In a row of drills, a bar with guide bushes moves 25 mm down with the tools. This part joins the bar's rear end to a 25 mm column. Datum: the column's axis, x across the row, y to the back.

- Column bush: 40 mm outside, oval flange 64 x 44 mm along x, M5 screws at x = ±26. It comes in from below, and its flange lies under this part.
- A 16 mm rod slides through at y = -42 in a bush 18 mm outside and 15 mm long. A 23 mm clip on the rod pushes this part down.
- The guide bar, 50 mm wide, lies on top and ends at y = -25. A 25 mm hole in it lets the clip through to this part. Its M6 screws are at x = ±18, y = -69.
- A damper with a 10 mm head pushes up with as much as 438 N, at x = +38 in one row and x = -38 in the other. One design must serve both.
- The next row's parts begin 90 mm to the side.
- 40 a year, in wood dust.

The damper sets the width. Its head reaches 38 + 5 = 43 mm from the column, so the plate is 90 mm wide and symmetrical, and the same piece fits both rows.

Along y it runs from -80 to +35 mm. That takes in the bar's screws at one end and the column bush at the other.

The 438 N at 38 mm puts 16.6 N m into the column bush. Against this moment the plate is weakest along x = 0, where the two bush seats leave 115 - 40 - 18 = 57 mm of its length. Even with the whole 16.6 N m there, 57 x 16 mm sees only about 7 MPa. The damper also pushes 42 mm behind the clip, which makes another 438 x 42 = 18.4 N m, shared by the column bush and the guide bar. Along y = 0 the column bush's seat and its two M5 holes leave 90 - 40 - 10 = 40 mm of the width. Even with the whole 18.4 N m there, 40 x 16 mm sees only about 11 MPa. The 16 mm thickness covers the 15 mm rod bush and gives the M5 and M6 threads full depth.

It is milled from 6061, which keeps the moving bar light. Both bush seats are bored with 0.5 mm lead-ins for fitting. These are on the underside, because the column bush comes in from below and would meet a sharp edge if they were on the top face. The rod bush is pressed in from the same side.

The part in build123d (millimetres):

```python
"""Rear guide plate. The column's axis is at x = 0, y = 215."""

from build123d import *

UP = (0, 0, 1)
DOWN = (0, 0, -1)
RIGHT = (1, 0, 0)
BACK = (0, 1, 0)
BOTH = (-1, 1)
LEAD = 0.5  # lead-in of seats and shaft ends


def span(size, middle=0):
    return middle - size / 2, middle + size / 2


COLUMN_Y = 215
ROD = 16
ROD_OFF = 42
ROD_BUSH = 18
ROD_Y = [side * COLUMN_Y - ROD_OFF for side in BOTH]
BAR_BUSH = (40, 59)
BUSH_SCREW = 26
BAR_T = 16
BAR_W = 90
END_Y = ((-277, -168), (135, 250))
BAR_SCREW_X, BAR_SCREW_Y = 18, (-178, 146)


def at(x, y, z, way=UP, across=None):
    """A place whose z points along way."""
    return Location(Plane((x, y, z), x_dir=across or (BACK if abs(Vector(way).X) > 0.01 else RIGHT), z_dir=way))


def holes(points, d, depth, way=UP, lead=0, pointed=False, mode=Mode.SUBTRACT):
    """Holes whose mouths face way."""
    down = (Align.CENTER, Align.CENTER, Align.MAX)
    with Locations(*[at(*point, way) for point in points]):
        Cylinder(d / 2, depth, align=down, mode=mode)
        if lead:
            Cone(d / 2, d / 2 + lead, lead, align=down, mode=mode)
        if pointed:
            with Locations((0, 0, -depth)):
                Cone(0, d / 2, 0.3 * d, align=down, mode=mode)


def rounded_face(corners):
    """A face from (u, v) or (u, v, radius) corners."""
    face = Face(Wire.make_polygon([corner[:2] for corner in corners]))
    for u, v, radius in (corner for corner in corners if len(corner) == 3):
        face = face.fillet_2d(radius, [face.vertices().sort_by_distance((u, v, 0))[0]])
    return face


def prism(plane, corners, limits, mode=Mode.ADD):
    """An outline on plane, extruded between two heights above it."""
    extrude(plane.offset(limits[0]) * rounded_face(corners), limits[1] - limits[0], dir=plane.z_dir, mode=mode)


def window(plane, middle, size, radius, limits, mode=Mode.SUBTRACT):
    (u0, u1), (v0, v1) = span(size[0], middle[0]), span(size[1], middle[1])
    prism(plane, [(u0, v0, radius), (u1, v0, radius), (u1, v1, radius), (u0, v1, radius)], limits, mode)


def rod_holes(points, depth, fixed, way=UP):
    """The hanger rods are screwed into one plate of a row, and slide in bushes in the other."""
    holes(points, ROD if fixed else ROD_BUSH, depth, way, lead=0 if fixed else LEAD)


end = 1
fixed_rod = False

column = BOTH[end] * COLUMN_Y
with BuildPart() as plate:
    window(Plane.XY, (0, sum(END_Y[end]) / 2), (BAR_W, END_Y[end][1] - END_Y[end][0]), 2, (0, BAR_T), Mode.ADD)
    holes([(0, column, 0)], BAR_BUSH[0] + 0.02, BAR_T, DOWN, lead=LEAD)  # both bushes come in from below
    holes([(x, column, BAR_T) for x in span(2 * BUSH_SCREW)], 5, BAR_T)
    rod_holes([(0, ROD_Y[end], 0)], BAR_T, fixed_rod, DOWN)
    holes([(x, BAR_SCREW_Y[end], BAR_T) for x in span(2 * BAR_SCREW_X)], 6, BAR_T)

result = plate.part
```
